An action camera rides above the nose of a quadcopter, leaning back 24°. It must come out without tools and stay put in flight and light crashes. 150 holders a year.

Datum: deck surface midway between the front nuts; x left, y aft.
- Deck: M3 nuts at (±13.7, 0) and (±13.7, 28) mm.
- Camera: 154 g, 71.8 × 50.8 × 24 mm. A lens block 31.6 mm square stands 8.5 mm out of its front, centred 19.8 mm left of the middle and 32.6 mm above its base. The front screen, 23 × 26 mm, is centred 15 mm right and 28.6 mm up. The shutter button, 12 × 10 mm, is on top, 17.5 mm right and 11.9 mm behind the front.
- Screen and button stay usable.
- Propeller discs of 254 mm turn at camera height, centred at (±167, 50) mm.
- Acceleration: 75 m/s².

A leaning pocket with openings on several sides would need a costly mould, and 150 a year won't pay for one. I print it in PA12, which is tough enough for snap lips.

The sleeve has 2 mm walls and is no wider than the camera, because the propellers pass close to its ends. The camera snaps past two 1.5 mm lips at the back. A shallow seat takes a foam cushion that presses it against the roof, and 13 × 2 mm slots take a strap behind it. A collar with 5 mm walls, 3.9 mm at the top, guards the lens. Windows free the screen and the button.

The sleeve leans over the front nuts, so no driver reaches them from above. The foot therefore has two open forks, 5.8 mm wide, that slide under flanged bushes screwed down beforehand. The rear screws go in through the roof, the left one by a 6.5 mm hole and the right one by the button's window, and clamp the 3 mm foot. A wedge joins foot and sleeve at 24°.

CAD program (CadQuery, mm):

```python
"""Camera holder. A leaning sleeve on a wedge, drawn on the deck's surface. Its forks slide forward under two bushes, and the rear screws clamp it.

The origin lies 5.2 mm ahead of the brief's datum. HOLDER_AT, HOLDER_HOLES and WEDGE are in the aircraft's frame, whose origin is 177 mm aft of that datum and 31.65 mm below it.

The camera goes in between the lips, from one end or tilted from behind, and snaps forward; with the strap undone, a thumb lifts the roof to free it."""

import math
import cadquery as cq

BUTTON_HEAD = (5.7, 1.65, 2)  # ISO 7380 M3
M3_HOLE = 3.2
PLATE_T = 2.5
BODY_GAP = 25
Z_BOTTOM = BUTTON_HEAD[1]
Z_FLOOR = Z_BOTTOM + PLATE_T
Z_ROOF = Z_FLOOR + BODY_GAP
Z_TOP = Z_ROOF + PLATE_T
ACTION_W = 71.8
ACTION_H = 50.8
ACTION_DEPTH = 24
ACTION_LENS = 32
ACTION_LENS_R = 5
ACTION_LENS_AT = (19.8, 35)
SCREEN, SCREEN_AT = (24, 28), (-15, 31)
SHUTTER, SHUTTER_AT, SHUTTER_MARGIN = (12, 10), (-17.5, 14), 2  # x, and depth behind the sleeve's face
HOLDER_TILT, HOLDER_AT = 24, (-182.2, 49.1)  # lower front edge of the sleeve: y, z
HOLDER_WALL, HOLDER_PLAY, HOLDER_R, POCKET_R = 2, 0.1, 2.5, 1
HOLDER_LIP, LIP_PLAY, LIP_LAND = 1.5, 0.2, 0.5
COLLAR_WALL, COLLAR_OUT, COLLAR_R, COLLAR_LEAD_IN, COLLAR_FLARE = 5, 9, 3, 0.8, 1.2
HOLDER_HOLES = (13.7, -177, -149)  # x, front y, rear y
FOOT_HALF, FOOT_T, FOOT_EAR, FOOT_EDGE, FOOT_NOTCH_R, WEDGE = 19, 3, 4, 0.5, 9.5, (-171.5, -156)
FORK_PLAY, ROOF_HOLE = 0.3, 6.5  # the front ears are forks; the rear screws and their driver pass through the roof
HOLDER_BUSH_D = 5.5
CUSHION = (34, 16)
CUSHION_AT = 14.5
CUSHION_RECESS = 1
CUSHION_GAP = 0.4
BAND_SLOT = (13, 2)
BAND_BAR = 4
SIDES = (1, -1)
SLEEVE_H = ACTION_H + 2 * HOLDER_WALL + CUSHION_GAP
POCKET_BACK = HOLDER_WALL + HOLDER_PLAY + ACTION_DEPTH + LIP_PLAY
SLEEVE_DEPTH = POCKET_BACK + HOLDER_WALL


def rounded(width, height, radius, at=(0, 0)):
    """Rectangle with round corners, centred on a point."""
    return cq.Sketch().push([at]).rect(width, height).reset().vertices().fillet(radius)


tilt = math.radians(HOLDER_TILT)
sleeve = cq.Plane((0, 0, HOLDER_AT[1] - Z_TOP), (1, 0, 0), (0, -math.cos(tilt), math.sin(tilt)))
across = cq.Plane(sleeve.origin, sleeve.zDir * -1, (1, 0, 0))  # x into the sleeve, y up its face
floor = cq.Plane(sleeve.origin, sleeve.xDir, sleeve.yDir)  # y into the sleeve
front, rear, wedge_front, wedge_rear = (y - HOLDER_AT[0] for y in (*HOLDER_HOLES[1:], *WEDGE))
bar_end = POCKET_BACK + BAND_SLOT[1] + BAND_BAR
lens, lift = ACTION_LENS + 2 * HOLDER_PLAY, HOLDER_LIP - CUSHION_GAP

foot = (
    cq.Workplane("XY")
    .placeSketch(rounded(2 * FOOT_HALF, rear - front + 2 * FOOT_EAR, FOOT_EAR, (0, (front + rear) / 2)))
    .extrude(FOOT_T)
    .faces(">Z")
    .edges()
    .chamfer(FOOT_EDGE)
)
fork = HOLDER_BUSH_D + FORK_PLAY
openings = (
    cq.Workplane("XY")
    .pushPoints([(0, wedge_front - FOOT_NOTCH_R - 0.5)])
    .circle(FOOT_NOTCH_R)
    .pushPoints([(s * HOLDER_HOLES[0], front - FOOT_EAR) for s in SIDES])
    .slot2D(2 * FOOT_EAR + fork, fork, 90)
    .pushPoints([(s * HOLDER_HOLES[0], rear) for s in SIDES])
    .circle(M3_HOLE / 2 + 0.1)
    .extrude(FOOT_T)
)
under = [(y, sleeve.origin.z + 1 - y * math.tan(tilt)) for y in (wedge_rear - 1, wedge_front - 5)]
wedge = (
    cq.Workplane("YZ")
    .polyline([(wedge_front, 0), (wedge_rear, 0), (wedge_rear, FOOT_T), *under, (wedge_front, 3 * FOOT_T)])
    .close()
    .extrude(FOOT_HALF, both=True)
)
holder = foot.cut(openings).union(wedge)

# Sleeve, the two tongues that take the strap, and the collar
for depth, half, radius in ((SLEEVE_DEPTH, ACTION_W / 2, HOLDER_R), (bar_end, BAND_SLOT[0] / 2 + BAND_BAR, POCKET_R)):
    holder = holder.union(
        cq.Workplane(across)
        .placeSketch(rounded(SLEEVE_DEPTH, SLEEVE_H, radius, (depth - SLEEVE_DEPTH / 2, SLEEVE_H / 2)))
        .extrude(half, both=True)
    )
collar = (
    cq.Workplane(sleeve)
    .workplane(offset=-HOLDER_WALL)
    .placeSketch(rounded(lens + 2 * COLLAR_WALL, lens + 2 * COLLAR_WALL, COLLAR_R, ACTION_LENS_AT))
    .extrude(HOLDER_WALL + COLLAR_OUT)
    .faces(cq.selectors.DirectionMinMaxSelector(sleeve.zDir))
    .edges()
    .fillet(COLLAR_R / 2)
)
holder = holder.union(collar)

# Pocket; its two lips run out along the tongues as a lead-in
lower = [
    (HOLDER_WALL, HOLDER_WALL),
    (POCKET_BACK, HOLDER_WALL),
    (POCKET_BACK, HOLDER_WALL + HOLDER_LIP),
    (POCKET_BACK + LIP_LAND, HOLDER_WALL + HOLDER_LIP),
    (bar_end + 1, HOLDER_WALL),
]
outline = lower + [(depth, SLEEVE_H - up) for depth, up in lower[::-1]]
pocket = cq.Sketch().polygon(outline + outline[:1]).vertices("<X").fillet(POCKET_R)
holder = holder.cut(cq.Workplane(across).placeSketch(pocket).extrude(ACTION_W, both=True))

# The lens opening is taller by what the lower lip lifts the camera, and bevelled at both ends
lead_in = [(-HOLDER_WALL - POCKET_R, COLLAR_LEAD_IN), (-HOLDER_WALL, COLLAR_LEAD_IN), (COLLAR_LEAD_IN - HOLDER_WALL, 0)]
lens_at = (ACTION_LENS_AT[0], ACTION_LENS_AT[1] + lift / 2)
sections = [
    rounded(lens + 2 * more, lens + lift + 2 * more, ACTION_LENS_R + more, lens_at).moved(cq.Location(cq.Vector(0, 0, out)))
    for out, more in lead_in + [(COLLAR_OUT - COLLAR_FLARE, 0), (COLLAR_OUT, COLLAR_FLARE)]
]
holder = holder.cut(cq.Workplane(sleeve).placeSketch(*sections).loft(ruled=True))
holder = holder.cut(
    cq.Workplane(sleeve)
    .workplane(offset=-HOLDER_WALL - 0.5)
    .placeSketch(rounded(*SCREEN, HOLDER_R, SCREEN_AT))
    .extrude(2 * COLLAR_OUT)
)

# The roof is open over the shutter button and over both rear screws
holder = holder.cut(
    cq.Workplane(floor)
    .workplane(offset=SLEEVE_H)
    .placeSketch(rounded(*[size + 2 * SHUTTER_MARGIN for size in SHUTTER], HOLDER_R, SHUTTER_AT))
    .extrude(-2 * HOLDER_WALL)
)
holder = holder.cut(
    cq.Workplane("XY", origin=(0, 0, SLEEVE_H / 2))
    .pushPoints([(s * HOLDER_HOLES[0], rear) for s in SIDES])
    .circle(ROOF_HOLE / 2)
    .extrude(SLEEVE_H)
)

# Seat of the cushion, the strap's slots, and room to thread it under the floor
holder = holder.cut(
    cq.Workplane(floor)
    .workplane(offset=HOLDER_WALL)
    .placeSketch(rounded(*[size + 2 * FORK_PLAY for size in CUSHION], HOLDER_R, (0, CUSHION_AT)))
    .extrude(-CUSHION_RECESS)
)
slot_end, far = POCKET_BACK + BAND_SLOT[1], bar_end + SLEEVE_DEPTH
strap = (
    cq.Workplane(across)
    .polyline(
        [
            (POCKET_BACK, -SLEEVE_DEPTH),
            (far, -SLEEVE_DEPTH),
            (far, SLEEVE_DEPTH),
            (bar_end, SLEEVE_DEPTH),
            (bar_end, 0),
            (slot_end, 0),
            (slot_end, SLEEVE_H + 1),
            (POCKET_BACK, SLEEVE_H + 1),
        ]
    )
    .close()
    .extrude(BAND_SLOT[0] / 2, both=True)
)
holder = holder.cut(strap)

result = holder
```
